The chassis carries all the works of a 250 g floor toy between two half shells. Datum in mm: x from a point 2 ahead of the nose, y from the middle, z from the floor.

- Shells grip its edge at z 19.2 to 20.7: y ±25 from x 70 to 124, ±19.2 at x 38, ±19.6 at x 162.
- A turntable, 38.5 across, turns through it at x 73.
- Gearbox ears rest at z 36.3, at (54, 15.3) and (88.8, ±17.8).
- Three AA cells, 14.5 × 50.5 at most, load from below behind x 95, between 0.3 mm contact plates with pips 0.7 high. A coil spring at each minus pole fills the last 3.5 mm behind the longest cell.
- Their door, top at z 17.6, has two rear tabs 6 wide at y ±9, and 2.3 mm screws under the rear ears.
- A 2 mm axle turns at x 153, z 13; wheel hubs begin at y ±19.9. It may see 50 N.
- Speaker 27 across, board 25 × 1, slide switch 8.6 × 3.6 at x 44.

200,000 a year.

So many parts need a place that one injection moulding in ABS pays: each clip or bracket saved is saved 200,000 times. Nearly everything is drawn up or down from a 1.4 mm plate. Only the axle holes and the door's tab slots need slides. The bay's outer walls widen downward as far as the plate, and from z 19.2 down they taper inward by 0.5°. If they went on widening to their foot, they would be undercut by 0.04 mm a side and would drag as the lower half draws off.

The cell bay is a box of 55.3 × 43.8 mm with 1.2 mm walls (1.13 at their foot), which also stiffens the plate. Hooked ribs on its end walls hold the contacts, and plus and minus signs are sunk in its roof. The tab slots flare upward so that the door can swing in.

Three bosses rise to the gearbox's ears. They are bored from both ends, so the door's screws use the rear two as well. The axle turns in 2.2 mm holes in two lugs, 2 mm thick at the plate and 1.84 at the axle, with outer faces at y ±19.6. Each bears 25 N on 2 × 1.84 mm, about 7 MPa. Speaker and board slide down into channels, and the switch sits in a pocket.

The model, in CadQuery:

```python
"""Chassis."""

import math
import cadquery as cq

DRAFT = 1  # degrees
CORE_DRAFT = 0.6  # degrees, on ribs, bosses and bores
GROOVE_DEPTH = 0.3  # how deep the plus and minus signs are sunk
TURN_X = 73  # turntable and spindle
REAR_X, REAR_WHEEL_D = 153, 26
REAR_OUTER_Y = 34.6
TURN_R = 18.9
SHAFT_D = 2
AXLE_PLAY = 0.2
MOTOR_Z = 38.5
CASE_SCREWS, CASE_EAR = ((54, 15.3), (88.8, 17.8), (88.8, -17.8)), 2.2
PILOT_R, CLEAR_R, BOSS_R = 0.9, 1.25, 2.3  # for 2.3 tapping screws
PLATE_Z, PLATE_T = 19.2, 1.4
PLATE = ((38, 19.2, 2), (56, 23.4), (70, 25), (124, 25), (138, 23.9), (150, 23.4), (162, 19.6, 2))
BAY_X, BAY_L, BAY_HALF, BAY_WALL, BAY_ROOF, BAY_BEVEL = 95, 55.3, 21.9, 1.2, 32.4, 3.8
CELL_PITCH = 14.6
DOOR_Z = 16.2
DOOR_T = 1.4
DOOR_TABS = (-9, 9)
DOOR_TAB_W = 6
DOOR_SWING = 30
DOOR_EAR = 2
DOOR_SCREW_L = 12
DOOR_THREAD = 5
LUG_Y, LUG_T = 17.6, 2
HUB_NOTCH_L, HUB_NOTCH_H = 1.5, 1  # the rear corners of the bay's skirt are cut back, clear of the rear wheels' hubs
CONTACT_W = 9
TAG_W = 2.6
HOOK_SLOT, HOOK_H = 0.5, 1.7  # the hooks shroud the pips: a plus pole passes them, and a flat minus end stops on them, 0.6 short
POLE_MARK, POLE_MARK_X = 2, 20  # half the length of a plus or minus in the bay's roof, and its place from the middle
SWITCH_X = 44
SWITCH_L = 8.6
SWITCH_W = 3.6
SPEAKER_X, SPEAKER_D, SPEAKER_RIM = 155.3, 27, 2
BOARD_X = 132
BOARD_W = 25
BOARD_T = 1


def outline(work, corners):
    """A closed wire on the workplane through corners (u, v) or (u, v, radius)."""
    for k, corner in enumerate(corners):
        at = start = cq.Vector(*corner[:2])
        if len(corner) == 3:
            back, on = ((cq.Vector(*corners[i % len(corners)][:2]) - at).normalized() for i in (k - 1, k + 1))
            half = back.getAngle(on) / 2
            run = corner[2] / math.tan(half)
            start = at + back * run
        work = work.lineTo(start.x, start.y) if k else work.moveTo(start.x, start.y)
        if len(corner) == 3:
            middle = at + (back + on).normalized() * (corner[2] * (1 / math.sin(half) - 1))
            work = work.threePointArc(middle, at + on * run)
    return work.close()


def inset(corners, gap):
    """The corners with each edge moved inward by the gap."""
    at = [cq.Vector(*corner[:2]) for corner in corners]
    sense = math.copysign(1, sum(a.cross(b).z for a, b in zip(at, at[1:] + at[:1])))
    inward = [cq.Vector(0, 0, sense).cross(b - a).normalized() for a, b in zip(at, at[1:] + at[:1])]
    moved = []
    for k, corner in enumerate(corners):
        m, n = inward[k - 1], inward[k]
        turn = m.cross(n).z
        point = (corner[0] + gap * (n.y - m.y) / turn, corner[1] + gap * (m.x - n.x) / turn)
        moved.append(point + tuple(max(r - math.copysign(1, turn * sense) * gap, 0.4) for r in corner[2:]))
    return moved


def oblong(u0, u1, v0, v1, *radius):
    return [(u0, v0, *radius), (u0, v1, *radius), (u1, v1, *radius), (u1, v0, *radius)]


def both_sides(half):
    """A plan outline from its corners on one side of the seam."""
    return [*half, *((c[0], -c[1], *c[2:]) for c in reversed(half))]


def prism(corners, start, end, draft=0, plane="XY"):
    """The outline at start, drawn to end along the plane's normal; it narrows by the draft."""
    base = outline(cq.Workplane(plane).workplane(offset=start), corners)
    if not draft:
        return base.extrude(end - start)
    small = inset(corners, abs(end - start) * math.tan(math.radians(draft)))
    return outline(base.workplane(offset=end - start), small).loft(ruled=True)


def post(x, y, radius, start, end, draft=0):
    """An upright round of that radius at start, drawn to end; it narrows by the draft."""
    if not draft:
        return cq.Workplane("XY", origin=(x, y, start)).circle(radius).extrude(end - start)
    length = abs(end - start)
    tip_radius = radius - length * math.tan(math.radians(draft))
    way = cq.Vector(0, 0, math.copysign(1, end - start))
    return cq.Workplane(obj=cq.Solid.makeCone(radius, tip_radius, length, cq.Vector(x, y, start), way))


def pilot(x, y, mouth, end, radius=PILOT_R):
    """A drafted hole for a tapping screw."""
    return post(x, y, radius + 0.03, mouth + math.copysign(0.2, mouth - end), end, CORE_DRAFT)


SIDE = "XZ"  # its normal points out of the left side
BAY_END, BAY_TOP, BAY_MOUTH, PLATE_TOP = BAY_X + BAY_L, BAY_ROOF + BAY_WALL, DOOR_Z + DOOR_T, PLATE_Z + PLATE_T
BAY = oblong(BAY_X, BAY_END, -BAY_HALF, BAY_HALF, 0.6)
BRIDGE_W = CELL_PITCH + CONTACT_W
CONTACTS = ((BAY_X, 1, -CELL_PITCH, CONTACT_W), (BAY_X, 1, CELL_PITCH / 2, BRIDGE_W), (BAY_END, -1, -CELL_PITCH / 2, BRIDGE_W), (BAY_END, -1, CELL_PITCH, CONTACT_W))  # wall, facing, y, width
CELLS = ((-CELL_PITCH, -1), (0, 1), (CELL_PITCH, -1))  # y, and the way along X that the plus pole points
SPEAKER_Z, DOOR_SCREWS = PLATE_TOP + SPEAKER_D / 2, CASE_SCREWS[1:]
DOOR_SEAT = BAY_MOUTH - DOOR_EAR  # of the screws' heads


def channels(x, thickness, half, foot, top):
    """Two upright channels that take a plate's edges."""
    left, right = (
        prism(oblong(x - 1.3, x + thickness + 1.3, way * (half - 1.5), way * (half + 1.3)), top, foot - 0.3, -CORE_DRAFT)
        for way in (1, -1)
    )
    plate = prism(oblong(x - 0.05, x + thickness + 0.05, -half - 0.05, half + 0.05), foot, top + 1, -0.5)
    return left.union(right).cut(plate)


def vault(grow):
    """Under the bevels along the bay's roof."""
    ridge = BAY_ROOF + BAY_HALF - BAY_BEVEL + 1.41 * grow
    return prism(((-ridge, 0), (0, ridge), (ridge, 0)), BAY_X - 5, BAY_END + 5, plane="YZ")


skirt = DOOR_Z - 1.4
chassis = (
    prism(both_sides(PLATE), PLATE_Z, PLATE_TOP)
    .union(prism(inset(BAY, -BAY_WALL), BAY_TOP, PLATE_Z + 0.3, -0.5).intersect(vault(BAY_WALL)))
    .union(prism(inset(BAY, -BAY_WALL - 0.12), PLATE_Z + 0.3, skirt, 0.5))  # the lower half of the mould draws off this; 0.12 is what the walls above have widened by
)
for way in (1, -1):
    notch = oblong(BAY_END - HUB_NOTCH_L, REAR_X, way * (LUG_Y + LUG_T / 2), way * REAR_OUTER_Y)
    chassis = chassis.cut(prism(notch, skirt - 1, skirt + HUB_NOTCH_H, DRAFT))
for x, y in CASE_SCREWS:
    chassis = chassis.union(post(x, y, BOSS_R, MOTOR_Z - CASE_EAR, PLATE_Z + 0.3, -0.5))
for x, y in DOOR_SCREWS:
    chassis = chassis.union(post(x, y, BOSS_R + 0.1, BAY_MOUTH, PLATE_TOP - 0.3))
lugs = prism(
    (
        (REAR_X - 3.3, PLATE_Z + 0.3),
        (REAR_X + 3.3, PLATE_Z + 0.3),
        (REAR_X + 2.8, REAR_WHEEL_D / 2 - 2.8, 2.4),
        (REAR_X - 2.8, REAR_WHEEL_D / 2 - 2.8, 2.4),
    ),
    -25,
    25,
    plane=SIDE,
)
for y in (LUG_Y, -LUG_Y - LUG_T):
    chassis = chassis.union(lugs.intersect(prism(oblong(REAR_X - 5, REAR_X + 5, y, y + LUG_T), PLATE_TOP, 5, CORE_DRAFT)))
chassis = chassis.union(channels(SPEAKER_X, SPEAKER_RIM, SPEAKER_D / 2, PLATE_TOP, SPEAKER_Z + 5))
chassis = chassis.union(channels(BOARD_X, BOARD_T, BOARD_W / 2, BAY_TOP, BAY_TOP + 9))
pocket = oblong(SWITCH_X - SWITCH_W / 2, SWITCH_X + SWITCH_W / 2, -SWITCH_L / 2, SWITCH_L / 2)
chassis = chassis.union(
    prism(inset(pocket, -1.1), PLATE_TOP - 0.3, PLATE_TOP + 2.6).cut(prism(inset(pocket, -0.03), PLATE_TOP, PLATE_TOP + 4))
)

# the bay, open below and at the door's front edge
chassis = chassis.cut(prism(BAY, BAY_ROOF, 5, -0.5).intersect(vault(0)))
chassis = chassis.cut(prism(oblong(BAY_X - 3, BAY_X + 1, -BAY_HALF - 0.1, BAY_HALF + 0.1), BAY_MOUTH, skirt - 1))
for x in (BAY_X + 8, BAY_X + BAY_L - 20):
    for y in (CELL_PITCH / 2, -CELL_PITCH / 2):
        chassis = chassis.union(prism(oblong(x, x + 12, y - 0.5, y + 0.5), BAY_ROOF + 0.3, BAY_ROOF - 3, DRAFT))
for wall, facing, y, width in CONTACTS:  # a hooked rib at each edge of a contact
    for way in (1, -1):
        edge = y + way * (width / 2 + 0.05)
        hook = ((-0.8, 0), (HOOK_SLOT, 0), (HOOK_SLOT, -1), (HOOK_H, -1), (HOOK_H, 1.2), (-0.8, 1.2))
        rib = prism([(wall + facing * u, edge + way * v) for u, v in hook], BAY_ROOF + 0.3, BAY_MOUTH, CORE_DRAFT)
        chassis = chassis.union(rib.intersect(vault(0.3)))
    if width == CONTACT_W:
        tag = oblong(wall, wall + facing, y - TAG_W / 2 - 0.2, y + TAG_W / 2 + 0.2)
        chassis = chassis.cut(prism(tag, BAY_ROOF - 1, BAY_TOP + 1))

# the marks for which way round the cell goes
pluses, minuses = ([(BAY_X + BAY_L / 2 + end * way * POLE_MARK_X, y) for y, way in CELLS] for end in (1, -1))
bar = 2 * POLE_MARK + 0.45
roof = cq.Workplane("XY", origin=(0, 0, BAY_ROOF - 0.2))
chassis = chassis.cut(roof.pushPoints(pluses + minuses).rect(0.9, bar).extrude(GROOVE_DEPTH + 0.2))
chassis = chassis.cut(roof.pushPoints(pluses).rect(bar, 0.9).extrude(GROOVE_DEPTH + 0.2))

# the door's slots flare upward, for the tabs' tips as the door swings down
start, outer, floor, ceiling = BAY_END - 0.1, BAY_END + BAY_WALL + 0.4, DOOR_Z - 0.1, BAY_MOUTH + 0.05
high = ceiling + (outer - start) * math.tan(math.radians(DOOR_SWING))
side_view = ((start, floor), (start, ceiling), (outer, high), (BAY_END + 3, high), (BAY_END + 3, floor))
for y in DOOR_TABS:
    chassis = chassis.cut(prism(side_view, -y - DOOR_TAB_W / 2 - 0.15, -y + DOOR_TAB_W / 2 + 0.15, plane=SIDE))

axle = cq.Workplane(SIDE, origin=(REAR_X, 0, REAR_WHEEL_D / 2)).circle((SHAFT_D + AXLE_PLAY) / 2).extrude(25, both=True)
chassis = (
    chassis.cut(post(TURN_X, 0, TURN_R + 0.85, PLATE_Z - 1, PLATE_TOP + 0.1))
    .cut(axle)
    .cut(prism(oblong(SWITCH_X - 1, SWITCH_X + 1, -2.2, 2.2), PLATE_Z - 1, PLATE_TOP + 1))
)
tip = DOOR_SEAT + DOOR_SCREW_L
for x, y in CASE_SCREWS:  # from below, a door screw's thread hangs free in the wide part until it is turned in
    chassis = (
        chassis.cut(post(x, y, CLEAR_R + 0.1, BAY_MOUTH - 0.2, tip - DOOR_THREAD, CORE_DRAFT))
        .cut(pilot(x, y, tip - DOOR_THREAD, tip + 0.7))
        .cut(pilot(x, y, MOTOR_Z - CASE_EAR, MOTOR_Z - 9))
    )

result = chassis
```
